- Second catch for a drone's folding arm: it holds if the main lock lever lets go, and must open by a push from outside.
- Datum: axis of the 8 mm shoulder screw it turns on. The lever shares this screw; 9.3 mm of its length is free for this part.
- Steel catch pin, 7.95 mm, 36 mm from the axis. It arrives from beyond the hook as the arm opens, and must latch by itself.
- Slot floor 16.5 mm inboard of the axis. From 22 mm toward the pin it drops to 26 mm; that ledge should stop the opening at 15°.
- Spring, 6 mm outside and 20.5 mm long when fitted, pushes outward with 14 N from the floor, 15 mm from the axis.
- Load: 460 N pull from the pin, only after the lever fails.
- Outdoors, spray chemicals.
- 800 a year.

The lever should carry the arm in normal use, so this hook's face stands 0.4 mm behind the pin and takes load only if the lever lets go. A 45° nose lets the arriving pin lift it. The tip has to rise about 8.5 mm at 41 mm radius, or 12°, inside the 15° available.

I mill it from 7075 plate, 9 mm thick, and have it anodised and sealed: bare 7075 pits in spray chemicals, the more so where it touches the steel screw, pin and spring. The neck beside the pin is about 8 mm deep, and the offset 460 N pull gives roughly 45 MPa there, far below yield. The straight back meets the ledge at 15°. A pad 16 mm wide reaches 18 mm outboard for the finger, on the pin's side of the screw, so pressing it in opens the hook.

The spring sits in a 7 mm pocket, which leaves 1 mm walls. With the arm folded there is no pin to rest on, so a heel meets the slot floor after about one degree and keeps the nose in line.

The part in OpenSCAD (millimetres):

```openscad
// Safety hook. A second hook on the same pin. Its pad is pressed in where the lever is pulled out, so no snag opens both.

$fn = 96;

eps = 0.01;
LEAD_IN = 0.5;
PIN_PLAY = 0.05;
CATCH_Y = -44;
CATCH_D = 8;
LEVER_X = 36;
LEVER_SWING = 15;
LEVER_FLOOR = -27.5;
LEVER_LEDGE = 14;
SAFETY_T = 9;
HOOK_REACH = 4.5;
HOOK_NOSE = 13;
SAFETY_PLAY = 0.4;
SPRING_X = 21;
SPRING_FITTED = 20.5;
SAFETY_SPRING_D = 6;  // outside
PIN_HOLE_D = 8.05;

function unit(v) = v / norm(v);

// Points of the arc that rounds a corner.
function rounded_corner(before, corner, after, radius) =
    radius == 0 ? [corner] :
    let (
        a = unit(before - corner),
        b = unit(after - corner),
        half = acos(a * b) / 2,
        centre = corner + unit(a + b) * radius / sin(half),
        from = corner + a * radius / tan(half) - centre,
        start = atan2(from.y, from.x),
        sweep = (180 - 2 * half) * sign(a.y * b.x - a.x * b.y),
        steps = max(2, ceil($fn * abs(sweep) / 360))
    )
    [for (i = [0:steps]) centre + radius * [cos(start + sweep * i / steps), sin(start + sweep * i / steps)]];

// A face through corners [x, y, radius].
module outline(corners) {
    n = len(corners);
    points = [for (c = corners) [c.x, c.y]];
    polygon([
        for (k = [0:n - 1])
            each rounded_corner(points[(k + n - 1) % n], points[k], points[(k + 1) % n], corners[k][2])
    ]);
}

// A hole down from z = 0, with a lead-in at its mouth.
module pin_hole(diameter, depth) {
    translate([0, 0, -depth - eps])
        cylinder(d = diameter, h = depth + 2 * eps);
    translate([0, 0, -LEAD_IN])
        cylinder(r1 = diameter / 2, r2 = diameter / 2 + LEAD_IN + eps, h = LEAD_IN + eps);
}

// A hook behind the catch pin, from its throat round the nose to its back. The nose lets it latch as the arm swings open.
throat = (CATCH_D - PIN_PLAY) / 2;
face = -LEVER_X - SAFETY_PLAY - throat;
tip = face - 1.4;
back = (LEVER_LEDGE - LEVER_X) * sin(LEVER_SWING) + (LEVER_FLOOR - CATCH_Y) * cos(LEVER_SWING);
hook = [
    [-31, throat, 3.2],
    [face, throat, 3.2],
    [face, -HOOK_REACH, 0.8],
    [tip, -HOOK_REACH, 0.8],
    [tip - HOOK_NOSE, HOOK_NOSE - HOOK_REACH, 2],
    [-46, 14.5, 4],
    [-35, 14.5, 6],
    [-28, back, 6]
];
heel = [[4, back, 6], [11, 16.3, 1.5], [15, 16.3, 1.5]];
pad = [[8, -9, 7], [-9, -9, 4], [-12, -18, 2], [-28, -18, 2], [-28, -8, 0]];

difference() {
    linear_extrude(SAFETY_T, center = true)
        outline(concat(hook, heel, pad));
    translate([0, 0, SAFETY_T / 2])
        pin_hole(PIN_HOLE_D, SAFETY_T);
    translate([SPRING_X - LEVER_X, LEVER_FLOOR - CATCH_Y - SPRING_FITTED, 0])
        rotate([-90, 0, 0])
            cylinder(d = SAFETY_SPRING_D + 1, h = 20);
}
```
